A tiller's rotor is driven by three gears in a narrow oil-tight case that runs through the soil; this part closes the case all round between two flat side plates, which stand 80 mm apart. Measured from the lift pivot (u rearward, v upward, in mm), the gears turn at (213, 0), (340.8, -46.5) and (468.6, -93), with tips at 72 mm radius. At u = 180 the case opens into a flange with a window from v = -71 to 78. The lug of a soil-breaking share sits under the rotor end, and a root can load that share with about 8 kN. One is needed for each machine, 300 a year.

The three gears lie on one line that slopes down at 20°, so a single strip can wrap them. I cut it from 6 mm S235 plate, 80 wide, and roll it to a long U. The strip then has no joint of its own, and both its ends are welded to the flange.

The inside keeps 78 mm from the gears' axes, 6 clear of their tips. The lower run is straight and parallel to the line of gears. Round the rotor end the strip turns through 180° at 81 mm mid radius. The upper run comes back parallel, then bends by 20° above the first gear to meet the flange squarely.

The thickness leaves metal for soil to wear away, and for full welds to the side plates. The share's lug loads the strip locally between those plates; a pull test must show that 6 mm is enough there.

The part in build123d (millimetres):

```python
"""Arm rim."""

import math
from build123d import *

ARM_BEND = 20
TOOL_MODULE, TOOL_PAIR, ARM_MODULE, ARM_PINION, ARM_WHEEL = 3, (19, 55), 4, 17, 34
BOX_END = 165
ARM_IN = 40
ARM_R = 78
ARM_RIM = 6
ARM_FLANGE = 15


def polar(r, angle, centre=(0, 0)):
    return centre[0] + r * math.cos(math.radians(angle)), centre[1] + r * math.sin(math.radians(angle))


def line_through(corners, closed=True):
    """A wire through corners (x, y) or (x, y, radius)."""
    points, ends = [Vector(c[0], c[1]) for c in corners], []
    for k, p in enumerate(points):
        r = corners[k][2] if len(corners[k]) > 2 else 0
        a, b = (points[k - 1] - p).normalized(), (points[(k + 1) % len(points)] - p).normalized()
        half = math.radians(a.get_angle(b)) / 2
        ends.append((p + a * r / math.tan(half), p + (a + b).normalized() * (r / math.sin(half) - r), p + b * r / math.tan(half)) if r else (p, None, p))
    edges = []
    for k, (a, mid, b) in enumerate(ends):
        if (k or closed) and (ends[k - 1][2] - a).length > 1e-4:
            edges.append(Edge.make_line(ends[k - 1][2], a))
        if mid:
            edges.append(Edge.make_three_point_arc(a, mid, b))
    return Wire(edges)


def upright(wire):
    face = Face(wire)
    return face if face.normal_at().Z > 0 else -face


def outline(*corners):
    return upright(line_through(corners))


def beside(path, offset):
    """The corners of a line that runs offset to the left of path."""
    points, out = [Vector(c[0], c[1]) for c in path], []
    for k, p in enumerate(points):
        a = (p - points[k - 1] if k else points[1] - p).normalized()
        b = (points[k + 1] - p).normalized() if k + 1 < len(points) else a
        q = p + Vector(-a.Y - b.Y, a.X + b.X) * offset / (1 + a.dot(b))
        out.append((q.X, q.Y, path[k][2] - math.copysign(1, a.cross(b).Z) * offset if len(path[k]) > 2 else 0))
    return out


def strip(path, thickness):
    """The section of a bent sheet whose middle follows path."""
    return outline(*beside(path, thickness / 2), *beside(path, -thickness / 2)[::-1])


def prism(face, z0, z1, mode=Mode.ADD, plane=Plane.XY, taper=0):
    extrude(plane.offset(z0) * face, amount=abs(z1 - z0), dir=plane.z_dir * math.copysign(1, z1 - z0), taper=taper, mode=mode)


def centres(module, pair):
    return module * sum(pair) / 2


B_AT = (centres(TOOL_MODULE, TOOL_PAIR), 0)
C_AT = (B_AT[0] + centres(ARM_MODULE, (ARM_PINION, ARM_WHEEL)), 0)
D_AT, F_AT = (polar(k * ARM_MODULE * ARM_WHEEL, -ARM_BEND, C_AT) for k in (1, 2))
ARM_START, ARM_MID = BOX_END + ARM_FLANGE, ARM_R + ARM_RIM / 2


def arm_side(along, across):
    """A place on the central case, forward from the rotor's axis and up from its middle."""
    return polar(across, 90 - ARM_BEND, polar(along, 180 - ARM_BEND, F_AT))


def arm_corners(r):
    low = arm_side(0, -r)
    return [(ARM_START, low[1] + (low[0] - ARM_START) * math.tan(math.radians(ARM_BEND))), (*arm_side(-r, -r), r), (*arm_side(-r, r), r), (C_AT[0] + r * math.tan(math.radians(ARM_BEND / 2)), r, r), (ARM_START, r)]


RIM_PATH = [(ARM_START + 1.1, arm_corners(ARM_MID)[0][1] - 1.1 * math.tan(math.radians(ARM_BEND))), *arm_corners(ARM_MID)[1:]]

with BuildPart() as rim:
    prism(strip(RIM_PATH, ARM_RIM), -ARM_IN, ARM_IN)

result = rim.part
```
